Cooling water leaves a diffusion pump at the back of its foreline riser. We need the port that joins the pump's cooling tube to the machine's return line.

- The riser is an upright stainless tube, 42 mm across. The port points straight back from it, with its axis 47 mm below the underside of the foreline flange.
- The cooling tube is copper, 6.35 mm outside and 4.55 mm inside. It arrives from the left, square to the port's axis, with its centre 27 mm behind the riser's axis.
- The return fitting has a male 1/8-27 NPT thread.
- Fitters make and undo that fitting on site with hand spanners. The torque must not reach the riser or the copper tube.
- Water at up to 4 bar, 1 l/min.
- The riser holds vacuum, so its wall may not be pierced.
- 300 pieces a year.

The torque limit settles the outside: a hexagon, 14 mm across flats. The copper tube occupies only the foot, so some 12 mm at the mouth is free for a second spanner that holds the port while the fitting turns.

It is turned from 304 bar, which stands up to water and can be silver brazed to both riser and copper. At the mouth of the taper thread, 10.24 mm across, the wall is (14 - 10.24) / 2 = 1.9 mm. At 4 bar that gives 0.4 x 10.24 / (2 x 1.9) = 1.1 MPa.

A 5 mm waterway leads from the thread to a 6.5 mm side hole, 6 mm from the riser's surface, where the tube enters. The waterway ends blind, with about 3 mm of steel left towards the riser.

The foot is milled as a saddle of 21 mm radius. Across 14 mm the riser falls away by 1.2 mm, so the foot is 1.5 mm longer than a flat one and meets the riser over its full width.

CAD program (OpenSCAD, mm):

```openscad
// Outlet port. A water port whose foot is a saddle on the riser.
// Drawn mouth up: z points back from the riser's surface (z = 0, 21 mm behind its axis), x up along the riser, -y to the left.

$fn = 96;
eps = 0.01;

FORE_D = 42;
NPT_D = 10.24;
NPT_TAPER = 1 / 16;
NPT_DRILL = 8.6;
NPT_DEPTH = 8;
NPT_END = NPT_D - NPT_DEPTH * NPT_TAPER;  // the threads are cut on the taper, and drawn plain at their small end
HEX_AF = 14;
HEX_L = 22;
HEX_FLOOR = 4;
SIDE_HOLE = 6;
SOCKET_D = 6.5;
NPT_FLOOR = 11;
WATERWAY = 5;
SADDLE_H = 1.5;

// A bore from the top of the hex, with a drill point below its floor
module bore(r, floor_z) {
    rotate_extrude()
        polygon([
            [0, floor_z - r * tan(20)],
            [r, floor_z],
            [r, HEX_L + eps],
            [0, HEX_L + eps]
        ]);
}

module water_port(foot = 0) {
    difference() {
        translate([0, 0, -foot])
            cylinder(h = HEX_L + foot, r = HEX_AF / 2 / cos(30), $fn = 6);

        bore(NPT_DRILL / 2, NPT_FLOOR);
        bore(WATERWAY / 2, HEX_FLOOR);

        translate([0, 0, HEX_L - NPT_DEPTH])
            cylinder(h = NPT_DEPTH + eps, d = NPT_END);

        // side socket, from the axis out through the -y flat
        translate([0, 0, SIDE_HOLE])
            rotate([90, 0, 0])
                cylinder(h = HEX_AF, d = SOCKET_D);
    }
}

difference() {
    water_port(foot = SADDLE_H);

    // the riser
    translate([0, 0, -FORE_D / 2])
        rotate([0, 90, 0])
            cylinder(h = 2 * HEX_AF, d = FORE_D, center = true, $fn = 360);
}
```
